- Encloses the gripper head of a plate loader and hides its vertical drive. Staff push on it to teach positions.
- Datum: x right from the centre plane, y back from the centrifuge's front face, z up from the bench, head at mid height and fully forward.
- Head frame: up to x ±66, y -246 to -150, underside z 87. Two posts at x ±12, y -195 end at z 109.5 with M3 threads. A raised block, 50 to 78 wide, fills the rear middle from y -163.
- Fingers: out to x ±73, up to z 108; they leave towards the rear.
- The head moves 22 down and 18 up past a column and motor seat, x -27 to 27, y -249 to -200, top z 86.5. These travel back with it, but keep their height.
- Below z 87 it runs in a slot 66 wide.
- It travels 200 back, raised 18, into an opening x ±83, z 86.6 to 155.6, and there sinks to 5.7 above mid height. Stage rails start at y -149.
- Push: 20 N. Ethanol wipes. 200 a year.

This shape needs a wide top for the fingers and a narrow lower part for the slot, so the cover is a T in plan with a shroud below. Vacuum-cast polyurethane, painted, forms it in one piece without a steel mould.

The wings reach x ±76: 1 mm inside to the fingers and 7 mm outside to the opening. The shroud is 60 mm wide, with 3 mm each side in the slot, and its 2 mm walls clear the column and the motor seat by 1 mm. It ends at y -207, so after 200 mm of travel it still stands 7 mm in front of the centrifuge.

The inside top is at z 109.5. With the head 22 mm down, that clears the column by 1 mm. Two countersunk screws through the 2.5 mm top hold it on the posts.

The rear is open for the fingers, with a notch round the frame's raised block. The shroud's rear and bottom are open too, so the cover slides on from the front. From y -220 back the head frame reaches over the shroud's right wall. With that wall's top edge at z 87, like the frame's underside, and the cover's top on the posts, there would be no play: paint or a slightly small casting would jam the cover. So the edge lies 1 mm lower, at z 86, from y -222 to the wall's rear end.

The sides have no holes. Only the fingers' plain sides lie behind them, so a hole would serve nothing and let ethanol in.

The part in OpenSCAD (millimetres):

```openscad
// Head cover.

$fn = 96;
eps = 0.01;

HALF = 164;
WALL = 2.5;
SKIRT = 2;  // thickness of the upright walls
ROUND = 1.5;  // along the top edge
HEAD_TOP = 112;
WING_Z = 87;
SHROUD_Z = 38.5;
WING_X = 76;
WING_Y = [-208, -157];
SHROUD_X = 30;
SHROUD_Y = [-252, -207];
WING_ROOT = -243;
CORNER = 4;
ROOT_R = 2;
FRAME_GAP = 1;  // between the right wall's top edge and the head frame
FRAME_GAP_Y = -222;  // from here to the wall's rear end

SCREW = 3;
SCREW_L = 8;
CLEARANCE = 3.4;
SCREW_AT = [12, -195];

rear = WING_Y[1];
lean = atan2(WING_X - SHROUD_X, WING_Y[0] - WING_ROOT);  // of the wing's front, from the y axis

// An outline from its right half.
function whole(half) = concat(
    half,
    [for (i = [len(half) - 1 : -1 : 0]) [-half[i][0], half[i][1]]]
);

// An arc between two outward normals; a negative radius makes a hollow corner.
function arc(centre, r, from, to) =
    let (n = ceil($fn * abs(to - from) / 360))
    [for (i = [0 : n])
        let (a = from + (to - from) * i / n)
        centre + r * [cos(a), sin(a)]];

function nose(inset) =
    arc([SHROUD_X - CORNER, SHROUD_Y[0] + CORNER], CORNER - inset, -90, 0);

function plan(inset = 0) = whole(concat(
    nose(inset),
    arc([SHROUD_X + ROOT_R, WING_ROOT - ROOT_R * tan(lean / 2)], -ROOT_R - inset, 0, -lean),
    arc([WING_X - CORNER, WING_Y[0] + CORNER * tan(lean / 2)], CORNER - inset, -lean, 0),
    [[WING_X - inset, rear + 10 - inset]]
));

function shroud(end, inset = 0) = whole(concat(
    nose(inset),
    [[SHROUD_X - inset, end - inset]]
));

// The plan as a block with a rounded top edge.
module block() {
    steps = $fn / 4;
    layers = concat(
        [[0, WING_Z]],
        [for (i = [0 : steps])
            let (a = 90 * i / steps)
            [ROUND * (1 - cos(a)), HEAD_TOP - ROUND * (1 - sin(a))]]
    );
    n = len(plan());
    last = len(layers) - 1;
    polyhedron(
        points = [for (l = layers) for (p = plan(l[0])) [p[0], p[1], l[1]]],
        faces = concat(
            [[for (i = [0 : n - 1]) i]],
            [for (k = [0 : last - 1]) for (i = [0 : n - 1])
                let (j = (i + 1) % n)
                [k * n + i, (k + 1) * n + i, (k + 1) * n + j]],
            [for (k = [0 : last - 1]) for (i = [0 : n - 1])
                let (j = (i + 1) % n)
                [k * n + i, (k + 1) * n + j, k * n + j]],
            [[for (i = [n - 1 : -1 : 0]) last * n + i]]
        ),
        convexity = 6
    );
}

module wings() {
    difference() {
        block();
        translate([0, 0, WING_Z - eps])
            linear_extrude(HEAD_TOP - WALL - WING_Z + eps)
                polygon(plan(SKIRT));
    }
}

module shroud_wall() {
    translate([0, 0, SHROUD_Z])
        difference() {
            linear_extrude(WING_Z - SHROUD_Z)
                polygon(shroud(SHROUD_Y[1]));
            translate([0, 0, -eps])
                linear_extrude(WING_Z - SHROUD_Z + 2 * eps)
                    polygon(shroud(rear, SKIRT));
        }
}

// Clearance hole, countersunk for a flat head, down from the origin.
module screw_hole() {
    translate([0, 0, -SCREW_L])
        cylinder(d = CLEARANCE, h = SCREW_L + eps);
    translate([0, 0, -0.62 * SCREW])
        cylinder(r1 = SCREW / 2, r2 = 1.12 * SCREW, h = 0.62 * SCREW);
    cylinder(r = 1.12 * SCREW, h = eps);
}

difference() {
    union() {
        wings();
        shroud_wall();
    }

    // open rear
    translate([0, 0, WING_Z - eps])
        linear_extrude(HEAD_TOP - WING_Z + 2 * eps)
            polygon(whole([[27, -163.5], [41, rear], [HALF, rear], [HALF, 0]]));

    // play under the head frame, which reaches over the right wall
    translate([SHROUD_X - SKIRT - eps, FRAME_GAP_Y, WING_Z - FRAME_GAP])
        cube([SKIRT + 2 * eps, SHROUD_Y[1] - FRAME_GAP_Y + eps, FRAME_GAP + eps]);

    for (s = [1, -1])
        translate([s * SCREW_AT[0], SCREW_AT[1], HEAD_TOP])
            screw_hole();
}
```
